- A robot's reducer is centred on its base by a 138 mm pilot. This pin sets the angle between them, so that the robot finds its old positions after the joint has been apart.
- Base: reamed 8 H7 hole, 9 mm deep, 52 mm from the axis.
- Reducer: 8 mm hole, 10 mm deep, at the same nominal distance. The two distances may differ by 0.04 mm.
- The faces meet flat.
- Nine screws carry the torque by friction; the pin only locates.
- It must stay in the base when the reducer is lifted off, and must not wear over repeated refits.
- One per robot, 400 a year.

A plain round pin would fight the pilot: if the two hole distances differ by 0.04 mm, the joint binds. The pin therefore has to be exact across the line to the axis and free along it, which calls for a diamond pin.

It is 8 mm in diameter and 18 mm long. The lower 9 mm are round and 0.02 mm over size, and are pressed to the floor of the base's hole, so the pin stays there. The upper 9 mm are 7.98 mm across two narrow lands, each about 1.6 mm wide, with the rest cut away to a rhombus. Set with its lands across the line to the axis, it lets the holes differ by about 0.05 mm. The reducer's hole is 1 mm deeper than the pin stands out, so the faces close.

Hardened and ground bearing steel keeps the lands to size. Such pins are turned from bar and can be bought ready.

The part in build123d (millimetres):

```python
"""J1 output dowel."""

import functools
import math
from build123d import *

EX = Vector(1, 0, 0)
EZ = Vector(0, 0, 1)


def facing(at, way):
    """A place at that point whose z points along way."""
    return Location(Plane(at, x_dir=EZ.cross(way) * math.copysign(1, way.X) if abs(way.X) > 0.9 else EX, z_dir=way))


def corners(*points):
    """An outline from its corners (u, v, radius). An outline is the circles that it wraps, anticlockwise; hollow corners have a negative radius."""
    points = [(*p, 0)[:3] for p in points]
    if sum(a[0] * b[1] - b[0] * a[1] for a, b in zip(points, points[1:] + points[:1])) < 0:
        points.reverse()
    circles = []
    for before, (u, v, r), after in zip(points[-1:] + points, points, points[1:] + points[:1]):
        a, b = (Vector(p[0] - u, p[1] - v).normalized() for p in (before, after))
        centre = Vector(u, v) + (a + b).normalized() * (r / math.sin(math.acos(a.dot(b)) / 2))
        circles.append((centre.X, centre.Y, math.copysign(r, b.cross(a).Z)))
    return circles


SLIP = 0.04  # half of it comes off the head's diameter
PRESS = 0.02


def bends(outline, grow=0.0):
    """For each circle of an outline: where the outline meets it, the middle of its arc, and where it leaves."""
    pairs = zip(outline, outline[1:] + outline[:1])
    normals = [math.atan2(b[1] - a[1], b[0] - a[0]) - math.acos((a[2] - b[2]) / math.dist(a[:2], b[:2])) for a, b in pairs]
    for (u, v, r), meet, leave in zip(outline, normals[-1:] + normals, normals):
        turn = (leave - meet) % math.tau - (math.tau if r < 0 else 0)
        yield [(u + (r + grow) * math.cos(a), v + (r + grow) * math.sin(a)) for a in (meet, meet + turn / 2, leave)]


def wrap(outline, grow=0.0, plane=Plane.XY):
    """The face inside an outline, grown all round by so much."""
    arcs, edges = list(bends(outline, grow)), []
    for arc, following in zip(arcs, arcs[1:] + arcs[:1]):
        if math.dist(arc[0], arc[1]) > 1e-6:
            edges.append(Edge.make_three_point_arc(*arc))
        edges.append(Edge.make_line(arc[2], following[0]))
    return plane * Face(Wire(edges))


def spin(profile, at=(0, 0, 0), way=EZ, mode=Mode.ADD):
    """Revolves a profile of corners (radius, height along way, fillet) into the part that is being built."""
    revolve(facing(at, way) * wrap(corners(*profile), plane=Plane.XZ), Axis(at, way), mode=mode)


@functools.cache
def make_diamond_pin(d, length):
    """A dowel beside a pilot. Its round half is pressed in; the other bears on two lands, on x, and so sets the turn but gives toward the pilot."""
    shank, head = (d + PRESS) / 2, (d - SLIP / 2) / 2
    with BuildPart() as pin:
        spin([(0, 0), (0.4 * d, 0), (shank, 0.1 * d), (shank, length / 2), (head, length / 2), (head, length - 0.1 * d), (0.4 * d, length), (0, length)])
        with BuildSketch(Plane.XY.offset(length / 2)):
            Circle(d)
            Polygon((0.65 * d, 0), (0, 0.4 * d), (-0.65 * d, 0), (0, -0.4 * d), mode=Mode.SUBTRACT)
        extrude(amount=length, mode=Mode.SUBTRACT)
    return pin.part


result = make_diamond_pin(8, 18)
```
